Tools are bolted to the last plate of a robot arm. Behind it sits a force sensor that must feel everything the tool feels. Heights count from the tool face toward the arm.

- Tool face to ISO 9409-1-50-4-M6: four M6 on a 50 mm circle, a 6 mm pin hole on the same circle, a 31.5 mm recess and a 63 mm spigot.
- The sensor's hub, 48 mm across, meets the plate at 12 mm. Four M4 screws come through it on a 39 mm circle and reach 6 mm into the plate.
- A 4 mm dowel with 0.4 mm chamfers stands 4 mm out of the hub, 20 mm from the axis. Seen from the arm, and counted anticlockwise from the point opposite the 6 mm pin hole, it stands at 67.5° and the M4 screws at 22.5°, 112.5°, 202.5° and 292.5°.
- The sensor's rim, 62 mm across, begins at 13.5 mm and must not be touched.
- A fixed skirt with an 81.4 mm bore begins at 12.5 mm, and its bore ends at a fixed ceiling at 20 mm. The gap must be closed to IP54 without passing on any noticeable force.
- The last joint gives up to 70 N m.
- Yearly need: 1,500.

The plate may pass force only through the sensor's hub, so every other neighbour gets a gap. It is turned from 6061-T6, since nearly all its faces are round, then drilled and slotted on the mill.

A 48 mm pilot, 1 mm deep, centres the hub. The face round it stays 0.5 mm below the sensor's rim. The flange, 90 mm across, ends 0.5 mm under the skirt. A raised lip enters the skirt with 0.3 mm of air and carries a groove 78 mm across at its floor. A 2 mm O-ring there has 1.7 mm of room, a light squeeze of 15%.

The recess is 6.5 mm deep, which leaves a 5.5 mm floor. The M4 threads lie outside it. The M6 holes run right through, so the tool's screws must go in with thread locker, which keeps water out, and reach less than 12 mm into the plate, or they press on the sensor.

Pilot and dowel would fight over position, so the dowel gets a slot that points at the axis, 4.02 mm wide. The dowel can't carry 70 N m alone: that is 3,500 N, and a round pin meets the slot's flat flank only on a line, 3.6 mm long. At 970 N/mm it would press a dent about 1 mm wide and 0.06 mm deep into 6061-T6. So the four M4 screws must be of class 12.9, tightened to 4.5 N m, on clean, dry faces. At about 6.5 kN each and a friction of 0.15 they hold 76 N m on their 19.5 mm radius, and the dowel is only a backstop.

The part in CadQuery (millimetres):

```python
"""Tool plate."""

from math import cos, radians, sin, tan
import cadquery as cq

PITCH = {2.5: 0.45, 3: 0.5, 4: 0.7, 5: 0.8, 6: 1, 8: 1.25}
DRILL_POINT = 140
DOWEL_SLOT_PLAY, DOWEL_SLOT_TRAVEL = 0.02, 2  # across and along the dowel's slot


def polar(radius, angle):
    return radius * cos(radians(angle)), radius * sin(radians(angle))


def circle_of(radius, count, start=0):
    return [polar(radius, start + 360 * k / count) for k in range(count)]


TOOL_R = 45
TOOL_PLATE = 12
TOOL_SPIGOT, TOOL_RECESS, TOOL_STEP, TOOL_BOLTS, TOOL_PIN, TOOL_PIN_SPOT = 63, 31.5, 6.5, circle_of(25, 4, 45), 6, (-25, 0)
SENSOR_R = 31
SENSOR_HUB_R = 24
SENSOR_PILOT = 1
TOOL_SKIRT, TOOL_SEAL_R, TOOL_SEAL_CORD, TOOL_SEAL_AT = 40.7, 39, 2, 15.5
SENSOR_HUB_SPOTS = circle_of(19.5, 4, 22.5)
SENSOR_PIN = 4
SENSOR_SLOT_DEPTH = 4.5
SENSOR_HUB_PIN_ANGLE = 67.5
SENSOR_HUB_PIN = polar(20, SENSOR_HUB_PIN_ANGLE)


def turned(points):
    """A round piece from its half section (radius, z)."""
    return cq.Workplane("XZ").polyline(points).close().revolve(360, (0, 0), (0, 1))


def drilled(d, depth, core_d, core_depth):
    """The space of a hole going up from the origin, with a core hole that ends in the drill's point."""
    tip = core_depth + core_d / 2 / tan(radians(DRILL_POINT / 2))
    return turned([(0, 0), (d / 2, 0), (d / 2, depth), (core_d / 2, depth), (core_d / 2, core_depth), (0, tip)])


def tap_depths(d, grip):
    """Depth of the thread and of its core hole, for a screw that goes in so far."""
    return grip + 2 * PITCH[d], grip + 4 * PITCH[d]


def tapped(d, grip):
    thread, core = tap_depths(d, grip)
    return drilled(d, thread, d - PITCH[d], core)


def reamed(d, depth):
    return drilled(d, depth, d - 0.2, depth + 1)


def tool_plate_body():
    """It is piloted on the force sensor's hub, and touches nothing else but its seal."""
    lip, top, half = TOOL_SKIRT - 0.3, TOOL_SEAL_AT + 3, 0.7 * TOOL_SEAL_CORD
    recess, spigot = TOOL_RECESS / 2, TOOL_SPIGOT / 2 - 0.01
    inner, pilot = SENSOR_R + 5, TOOL_PLATE + SENSOR_PILOT
    groove = [(lip, TOOL_SEAL_AT - half), (TOOL_SEAL_R, TOOL_SEAL_AT - half), (TOOL_SEAL_R, TOOL_SEAL_AT + half), (lip, TOOL_SEAL_AT + half)]
    return turned([
        (0, TOOL_STEP), (recess, TOOL_STEP),
        (recess, 0.5), (recess + 0.5, 0),
        (spigot - 0.5, 0), (spigot, 0.5),
        (spigot, TOOL_STEP),
        (TOOL_R - 1, TOOL_STEP), (TOOL_R, TOOL_STEP + 1),
        (TOOL_R, TOOL_PLATE - 0.3), (TOOL_R - 0.3, TOOL_PLATE),
        (lip, TOOL_PLATE), *groove,
        (lip, top - 0.4), (lip - 0.4, top),
        (inner + 0.4, top), (inner, top - 0.4),
        (inner, pilot),
        (SENSOR_HUB_R + 0.3, pilot), (SENSOR_HUB_R, pilot - 0.3),
        (SENSOR_HUB_R, TOOL_PLATE), (0, TOOL_PLATE),
    ])


part = tool_plate_body()
part = part.cut(cq.Workplane("XY").pushPoints(TOOL_BOLTS).circle(6 / 2).extrude(TOOL_PLATE + SENSOR_PILOT))
part = part.cut(reamed(TOOL_PIN, TOOL_STEP).translate((*TOOL_PIN_SPOT, 0)))

hub_thread = tapped(4, 6).rotate((0, 0, 0), (1, 0, 0), 180)
for x, y in SENSOR_HUB_SPOTS:
    part = part.cut(hub_thread.translate((x, y, TOOL_PLATE)))

# The force sensor's hub is centred by the pilot, so the slot for its dowel points at the axis.
slot_width = SENSOR_PIN + DOWEL_SLOT_PLAY
part = part.cut(
    cq.Workplane("XY", origin=(*SENSOR_HUB_PIN, TOOL_PLATE))
    .slot2D(DOWEL_SLOT_TRAVEL + slot_width, slot_width, SENSOR_HUB_PIN_ANGLE)
    .extrude(-SENSOR_SLOT_DEPTH)
)

result = part
```
